Guests, children among them, can reach the neck of a robot whose head turns and also nods 15 degrees each way, 20 at its stops; this fixed cover must hide the mechanism and leave no way in to it over 5 mm wide. Taking the centre of the nodding axis as datum, the neck below is a tube of 80 mm outside and 76 inside that ends 63 mm down, and the head's mouth is a 151 mm bore whose upper edge lies 12 mm down when level and which is lowered over the cover. Moving parts inside keep within 55 mm of the datum, and within 31 mm of the upright axis where they enter the neck; above +10 mm the room belongs to the head. It is used indoors, 150 a year.

Only a ball centred on the nodding axis keeps the same gap while the head turns and nods. I give it a radius of 74 mm, which passes the 151 mm bore with 1.5 mm all round. The mouth's upper edge runs 76.5 mm from the centre, so the way in is 2.5 mm wide. Below that edge the straight bore stands farther off the ball, and the wedge there is to be tested with a finger probe.

The ball goes on to 8 mm above the axis, 6 degrees past its equator, because at 15 degrees of nod the edge rises that far. On the stops the gap grows to 3.6 mm.

At 150 a year, filament printing in white PETG needs no tool and no paint. The part prints standing on its wide rim. The 2 mm wall would close in too flat near the neck, so the inside ends there in a 45 degree cone that needs no support. A spigot 75.7 mm across and 8 mm long centres it in the neck tube, where it is glued.

The part in build123d (millimetres):

```python
"""Neck shroud."""

import math
from build123d import *

COLLAR_NECK_D = 80
COLLAR_TOP_Z = 1337
COLLAR_WALL = 2
SHROUD_R, SHROUD_TOP_Z, SHROUD_SPIGOT = 74, 1408, 8
TILT_Z = 1400


def solve(miss, low, high):
    rising = miss(high) > miss(low)
    for _ in range(32):
        middle = (low + high) / 2
        low, high = (low, middle) if (miss(middle) > 0) == rising else (middle, high)
    return middle


neck, wall = COLLAR_NECK_D / 2, COLLAR_WALL
spigot, seat, top, hollow = neck - wall - 0.15, COLLAR_TOP_Z - TILT_Z, SHROUD_TOP_Z - TILT_Z, SHROUD_R - wall
foot, rim, inner_rim = (neck, -math.sqrt(SHROUD_R ** 2 - neck ** 2)), *((math.sqrt(r ** 2 - top ** 2), top) for r in (SHROUD_R, hollow))
rise = solve(lambda h: math.hypot(spigot - wall + h, seat + h) - hollow, 15, -seat)
knee = (spigot - wall + rise, seat + rise)
with BuildPart() as shroud:  # about the tilt axis; its inside ends in a cone of 45 degrees, which prints without support
    with BuildSketch(Plane.XZ):
        with BuildLine():
            Polyline(knee, (spigot - wall, seat), (spigot - wall, seat - SHROUD_SPIGOT), (spigot - 0.5, seat - SHROUD_SPIGOT),
                     (spigot, seat - SHROUD_SPIGOT + 0.5), (spigot, seat), (neck, seat), foot)
            RadiusArc(foot, rim, -SHROUD_R)
            Line(rim, inner_rim)
            RadiusArc(inner_rim, knee, hollow)
        make_face()
    revolve(axis=Axis.Z)

result = shroud.part
```
